Two upright cross members hold the pin on which a transfer cart's caster beam rocks. They stand 250 mm apart, face to face, with the beam between them.

Positions from the deck's underside (z = 0) and the cart's middle (x = 0):
- Pin axis at z = -276, in a boss with a 130 mm spigot.
- Girder webs, 14 thick, at x = ±499 and ±741, 172 deep where they pass through. Up to the member nearer the cart's middle they are 321 deep, and their bottom flanges, 276 wide and 25 thick, run under that member with their tops at z = -321. Deck stringers, 14 thick, at x = ±165, 140 deep, with knees bearing on the member's outer face down to z = -371.
- Side channels: flange tips at x = ±930, inside of the back at ±998, inner flange faces at z = -12 and -168.
- Cable tubes of 42.4 at x = ±850, z = -96.
- Rocking caster parts rise to z = -359 between x = ±300 and ±850.

Each member takes up to 200 kN upward at the pin, or 50 kN downward, as the casters trail one way or the other. If a kerb stops the casters, one member may take 92 kN along the pin, which the knees help to bear, and 440 kN upward. 80 a year.

The pin's 200 kN has to reach the girders, 499 mm away on each side: 100 × 0.499 = 50 kN m in the middle. I use one 20 mm S235 plate across the whole cart. It is 396 mm deep at the pin, and with the boss hole taken out it sees about 155 MPa at the lower edge, without the deck's help. S235 of this thickness yields at 225. The rare 440 kN would give 340 MPa in the bare plate; the deck above has to share that, which a test must show.

Away from the pin the lower edge rises to z = -321, which clears the rocking parts by 38 mm. On the member nearer the cart's middle this edge meets the girders' bottom flanges, whose undersides at z = -346 clear those parts by 13 mm. The ends reach into the side channels.

Girders and stringers have to pass through. The plate gets slots from the top, 71 mm deep and 16 mm wide, that half-lap with slots in those webs. Laser cutting makes them cheaply, and the frame locates itself for welding.

The boss hole is 130.5 mm. This play lets the two bosses be lined up on the pin before they are welded. Along the pin a flat plate is weak, so it relies on the knees behind it.

The model, in build123d:

```python
"""Pivot web, drawn lying flat: x across the cart, y up from the deck's underside (the brief's z), thickness along z.
The height constants count from the floor; hung() and slots() take them to the deck's underside."""

from functools import cache
from build123d import *

SIDES = (-1, 1)
FIT = 1  # gap at each side of a slotted or coped plate
TUBE_PLAY = 0.6  # a welded tube lies on the bottom of a hole that is this much wider
DECK_TOP = 995
PLATE = 14
UNDER = DECK_TOP - PLATE
BEAM_X = 1010
SEAM = 795
RAIL_H, RAIL_W, RAIL_T = 180, 80, 12  # side channel
RAIL_X = BEAM_X - RAIL_W
GIRDER_X = 620
GIRDER_W = 256
MEDIUM = 660
WEB_XS = [s * GIRDER_X + k * (GIRDER_W - PLATE) / 2 for s in SIDES for k in SIDES]
STRINGER_X = 165
SHALLOW_LAP = 910
CONDUIT_D = 42.4
CONDUIT_X = 850
CONDUIT_Z = 885
THICK = 25
PIVOT_Z = 705
PIVOT_T = 20
BOSS_SPIGOT = 130


def block(x0, x1, y0, y1, z0, z1, mode=Mode.ADD):
    with Locations(((x0 + x1) / 2, (y0 + y1) / 2, (z0 + z1) / 2)):
        Box(abs(x1 - x0), abs(y1 - y0), abs(z1 - z0), mode=mode)


def rod(d, start, end, at=((0, 0),), axis="z", mode=Mode.ADD):
    """Cylinders along an axis; at gives their places on the other two."""
    k = "xyz".index(axis)
    with Locations(*[(*p[:k], (start + end) / 2, *p[k:]) for p in at]):
        Cylinder(d / 2, abs(end - start), rotation=((0, 90, 0), (90, 0, 0), (0, 0, 0))[k], mode=mode)


def hole(d, start, end, at=((0, 0),), axis="z"):
    rod(d, start, end, at, axis, Mode.SUBTRACT)


def outline(corners, plane=Plane.XY):
    """A polygon; a third number rounds that corner."""
    with BuildSketch() as sketch:
        with BuildLine():
            Polyline(*[c[:2] for c in corners], close=True)
        make_face()
        for c in corners:
            if len(c) > 2 and c[2]:
                fillet(sketch.vertices().sort_by_distance(c[:2])[0], c[2])
    face = sketch.sketch.face()
    return plane * (face if face.normal_at().Z > 0 else -face)


def mirrored(half):
    return [*half, *[(-c[0], *c[1:]) for c in reversed(half)]]


def slots(places, z0, z1, width=PLATE):
    """Half-lap slots in a web whose sketch hangs from the deck's underside."""
    for u in places:
        block(u - width / 2 - FIT, u + width / 2 + FIT, z0 - UNDER, z1 - UNDER, 0, THICK, Mode.SUBTRACT)


def hung(corners):
    return [(c[0], c[1] - UNDER, *c[2:]) for c in corners]


def tube_holes(d, places, z):
    hole(d + TUBE_PLAY, 0, THICK, hung([(x, z + TUBE_PLAY / 2) for x in places]))


COPE = [(RAIL_X - FIT, UNDER), (RAIL_X - FIT, UNDER - RAIL_T - FIT), (BEAM_X - RAIL_T, UNDER - RAIL_T - FIT),
        (BEAM_X - RAIL_T, UNDER - RAIL_H + RAIL_T + FIT), (RAIL_X - FIT, UNDER - RAIL_H + RAIL_T + FIT)]  # a web's end, let into the side rail


@cache
def make_pivot_web():
    with BuildPart() as web:
        extrude(outline(hung(mirrored(COPE + [(RAIL_X - FIT, SEAM), (800, MEDIUM), (300, MEDIUM), (120, PIVOT_Z - 120)]))), PIVOT_T)
        slots(WEB_XS + [s * STRINGER_X for s in SIDES], SHALLOW_LAP, UNDER)
        hole(BOSS_SPIGOT + 0.5, 0, PIVOT_T, hung([(0, PIVOT_Z)]))
        tube_holes(CONDUIT_D, (-CONDUIT_X, CONDUIT_X), CONDUIT_Z)
    return web.part


result = make_pivot_web()
```
